This is the wheel-side half of a right-angle gearbox for a small robot car. It closes on the other half at the plane through the motor's axis; x runs from the wheel axle to the nose, depth from that plane. Outside it is 22.4 mm high and 9.4 deep, its nose at x 11.3, with a 2.8 mm hole at x 13.8 and M3 screws through at x -20.5, y ±8.75. A 5.4 mm shaft leaves at x 0, its thrust face at depth 6, loaded with 9 N at 200 rpm. A 2 mm pin at x -11 ends at depth 7.8, or 0.5 deeper, and a gear hub 4.4 mm across runs on it down to depth 5.98. Gears reach 17.3 mm across. The motor, 20 mm across and 15 over its flats, has its face at x -26 and a 6.1 mm boss; a strap lying at depth 8.6 catches at x -30 with a 5.4 x 5.2 window. 80,000 a year, greased, indoors.

I mould it in ABS with 1.2 mm walls, about 1 mm round the motor, and 0.6 degrees of draft from the closing plane. The shaft runs directly in a 5.55 mm bore, 3.25 mm long with its lead-in: 9 N on 5.4 x 2.95 mm is 0.6 MPa, so no separate bearing is needed.

A post rises to depth 6 and takes the gear hub's thrust. Its socket grips the pin with three crush ribs and ends at depth 8.5, so even the longest pin, at 8.3, lets the halves close.

The neck holds the motor over 11 mm of its length, with 0.2 mm of play and a lead-in, and a ramped hook 4 mm wide takes the strap's window. Four pegs locate the other half, and two 1.35 mm pilot holes let 1.7 mm screws form their own thread. The given height and hole pattern leave only 0.8 mm of wall beside the M3 screws, so webs tie those bosses into the corners.

The model, in build123d:

```python
"""Gearbox base. Drawn from the parting face up; it lies turned over under the cover."""

import math
from build123d import *

UP = (Align.CENTER, Align.CENTER, Align.MIN)
DOWN = (Align.CENTER, Align.CENTER, Align.MAX)
DRAFT, FINE_DRAFT = 1, 0.6  # degrees, on the bosses round the axle and the idler pin; on the other drafted faces
LEAD_IN = 0.3
PLAY = 0.2
AXLE_PLAY = 0.15
SLIP = 0.1  # on the diameter of pegs and pilots that only locate
GRIP = 0.02
CRUSH, CRUSH_R = 0.2, 0.2  # interference over its crush ribs, which still grip where the bore comes out 0.1 large, and their radius
BOX_H, BOX_T, BOX_WALL = 22.4, 18.8, 1.2
BOX_NOSE, BOX_BACK, BOX_R, BOX_EDGE_R = 11.3, -26, 4.5, 0.6
NECK_END, NECK_T = -37, 17.2
LUG_L, LUG_W, LUG_T, LUG_HOLE_D = 5, 5, 2.5, 2.8
MOUNT_X, MOUNT_PITCH, MOUNT_HOLE_D, MOUNT_BOSS_D = -20.5, 17.5, 3.1, 5.2
HOOK_X, HOOK_L, HOOK_TOP, HOOK_W, HOOK_H = -30, 4.5, 1.5, 4, 1.5
BOX_SCREW_AT = (-23.2, 5.7)
BOX_SCREW_BOSS_D, PILOT_D, PILOT_DEPTH = 4.4, 1.35, 7.5
PEGS, PEG_D, PEG_H, PEG_BOSS_D = [(8.4, 8.3), (-24.3, 9.3)], 1.4, 1.8, 3.2
LAND_Z, STUB_LAND_Z, LAND_D = 8, 6.15, 8  # thrust faces round the axle; the bearing on the wheel's side is the long one
IDLER_X, IDLER_D, IDLER_L, IDLER_BOSS_D, IDLER_RIBS = -11, 2, 18, 4.6, 3  # ISO 2338 pin, pressed into both halves
IDLER_SEAT, IDLER_SPARE = 2.2, 0.7  # the pin's length in the cover; room beyond it in the base, as ISO 2338 lets it be 0.5 longer
CROWN_SEAT_Z = 6
SHAFT_D = 5.4
MOTOR_D = 20
MOTOR_FLATS = 15
MOTOR_BOSS_D = 6.1
IDLER_Z = LAND_Z + IDLER_SEAT - IDLER_L  # the pin bottoms in the cover


def paired(*points):
    return sorted({(x, side * y) for x, y in points for side in (-1, 1)})


def rise(length, degrees=DRAFT):
    return length * math.tan(math.radians(degrees))


def two_flats(diameter, flats):
    with BuildSketch(mode=Mode.PRIVATE) as outline:
        Circle(diameter / 2)
        Rectangle(2 * diameter, flats, mode=Mode.INTERSECT)
    return outline.sketch


def rib_centre(shaft):
    """How far from the middle of a shaft of this size a crush rib has its centre."""
    return (shaft - CRUSH) / 2 + CRUSH_R


def box_outline(inset):
    with BuildSketch(mode=Mode.PRIVATE) as outline:
        with Locations(((BOX_NOSE + BOX_BACK) / 2, 0)):
            Rectangle(BOX_NOSE - BOX_BACK - 2 * inset, BOX_H - 2 * inset)
        fillet(outline.vertices().group_by(Axis.X)[-1], BOX_R - inset)
    return outline.sketch


def gear_room(depth):
    """The room in a housing half, round the bosses in its corners."""
    with BuildPart(mode=Mode.PRIVATE) as room:
        with BuildSketch():
            add(box_outline(BOX_WALL))
        extrude(amount=depth, taper=FINE_DRAFT)
        fillet(room.faces().sort_by(Axis.Z)[-1].edges(), BOX_WALL / 3)
        for at, diameter in (((MOUNT_X, MOUNT_PITCH / 2), MOUNT_BOSS_D), (BOX_SCREW_AT, BOX_SCREW_BOSS_D), (PEGS[0], PEG_BOSS_D)):
            with Locations(*paired(at)):
                Cone(diameter / 2, diameter / 2 + rise(depth, FINE_DRAFT), depth, align=UP, mode=Mode.SUBTRACT)
        with BuildSketch(Plane((0, 0, depth), x_dir=(1, 0, 0), z_dir=(0, 0, -1))):  # a web ties mounting boss and screw boss into the corner
            web_to = (BOX_SCREW_AT[0] + MOUNT_X) / 2
            with Locations(*paired(((BOX_BACK + web_to) / 2, (BOX_H / 2 + BOX_SCREW_AT[1]) / 2))):
                Rectangle(web_to - BOX_BACK, BOX_H / 2 - BOX_SCREW_AT[1])
        extrude(amount=depth, taper=FINE_DRAFT, mode=Mode.SUBTRACT)
    return room.part


def idler_socket(depth):
    """The room for an end of the idler pin, from z = 0 up: snug, with crush ribs and a lead-in."""
    with BuildPart(mode=Mode.PRIVATE) as socket:
        with BuildSketch():
            Circle((IDLER_D - GRIP) / 2)
            with PolarLocations(rib_centre(IDLER_D), IDLER_RIBS):
                Circle(CRUSH_R, mode=Mode.SUBTRACT)
        extrude(amount=depth)
        Cone(IDLER_D / 2 + LEAD_IN, IDLER_D / 2 - CRUSH, LEAD_IN + CRUSH, align=UP)
    return socket.part


def housing_half(land_z):
    """What base and cover share, from the parting face up."""
    floor = BOX_T / 2 - BOX_WALL
    room = gear_room(floor)
    with BuildPart(mode=Mode.PRIVATE) as half:
        with BuildSketch():
            add(box_outline(0))
        extrude(amount=BOX_T / 2, taper=FINE_DRAFT)
        fillet(half.faces().sort_by(Axis.Z)[-1].edges(), BOX_EDGE_R)
        with BuildSketch(Plane((NECK_END, 0, 0), x_dir=(0, 1, 0), z_dir=(1, 0, -rise(1, FINE_DRAFT)))):  # neck
            with Locations((0, -0.2)):
                Circle(BOX_H / 2 - 0.05)
            Rectangle(BOX_H, NECK_T, mode=Mode.INTERSECT)
        extrude(amount=BOX_BACK - NECK_END + BOX_WALL, dir=(1, 0, 0))
        split(bisect_by=Plane.XY)
        with BuildSketch(Plane((BOX_BACK + rise(MOTOR_FLATS / 2, FINE_DRAFT), 0, 0), x_dir=(0, 1, 0), z_dir=(1, 0, rise(1, FINE_DRAFT)))):  # seat of the 130 motor
            add(two_flats(MOTOR_D + PLAY, MOTOR_FLATS + PLAY))
        extrude(amount=2 * (BOX_BACK - NECK_END), dir=(-1, 0, 0), mode=Mode.SUBTRACT)
        for x, grow in ((NECK_END, PLAY + 2 * LEAD_IN), (NECK_END + 3 * LEAD_IN, 0)):  # its lead-in
            with BuildSketch(Plane.YZ.offset(x)):
                add(two_flats(MOTOR_D + grow, MOTOR_FLATS + grow))
        loft(ruled=True, mode=Mode.SUBTRACT)
        add(room, mode=Mode.SUBTRACT)
        with BuildSketch(Plane.YZ.offset(BOX_BACK)):  # centres the motor's boss
            Circle((MOTOR_BOSS_D + SLIP) / 2)
        extrude(amount=2 * BOX_WALL, mode=Mode.SUBTRACT)
        with BuildSketch():  # nose lug
            with Locations((BOX_NOSE + (LUG_L - BOX_WALL / 2) / 2, 0)):
                RectangleRounded(LUG_L + BOX_WALL / 2, LUG_W, 0.5)
            with Locations((BOX_NOSE + LUG_L / 2, 0)):
                Circle(LUG_HOLE_D / 2, mode=Mode.SUBTRACT)
        extrude(amount=LUG_T / 2)
        with BuildSketch(Plane.XZ):  # hook for the strap, ramped toward the motor
            Polygon((HOOK_X - HOOK_L, NECK_T / 2 - 0.2), (HOOK_X, NECK_T / 2 - 0.2), (HOOK_X, NECK_T / 2 + HOOK_H), (HOOK_X - HOOK_TOP, NECK_T / 2 + HOOK_H), align=None)
        extrude(amount=HOOK_W / 2, both=True)
        with Locations((0, 0, land_z)):  # the axle's plain bearing, greased
            Cone(LAND_D / 2, LAND_D / 2 + rise(floor - land_z), floor - land_z, align=UP)
            Cylinder((SHAFT_D + AXLE_PLAY) / 2, BOX_T / 2, align=UP, mode=Mode.SUBTRACT)
            Cone((SHAFT_D + AXLE_PLAY) / 2 + LEAD_IN, (SHAFT_D + AXLE_PLAY) / 2, LEAD_IN, align=UP, mode=Mode.SUBTRACT)
        with Locations(*paired((MOUNT_X, MOUNT_PITCH / 2))):
            Cone(MOUNT_HOLE_D / 2 + rise(BOX_T / 2, FINE_DRAFT), MOUNT_HOLE_D / 2, BOX_T / 2, align=UP, mode=Mode.SUBTRACT)
    return half.part


floor = BOX_T / 2 - BOX_WALL
with BuildPart() as base:
    add(housing_half(STUB_LAND_Z))
    with Locations((IDLER_X, 0, CROWN_SEAT_Z)):  # post that holds the idler pin and takes the crown gear's thrust, greased
        Cone(IDLER_BOSS_D / 2, IDLER_BOSS_D / 2 + rise(floor - CROWN_SEAT_Z), floor - CROWN_SEAT_Z, align=UP)
        add(idler_socket(IDLER_SPARE - IDLER_Z - CROWN_SEAT_Z), mode=Mode.SUBTRACT)
    with Locations(*paired(*PEGS)):
        Cone(PEG_D / 2 - 0.1, PEG_D / 2, PEG_H, align=DOWN)
    with Locations(*paired(BOX_SCREW_AT)):
        Cone(PILOT_D / 2 + rise(PILOT_DEPTH / 2, FINE_DRAFT), PILOT_D / 2 - rise(PILOT_DEPTH / 2, FINE_DRAFT), PILOT_DEPTH, align=UP, mode=Mode.SUBTRACT)

result = base.part
```
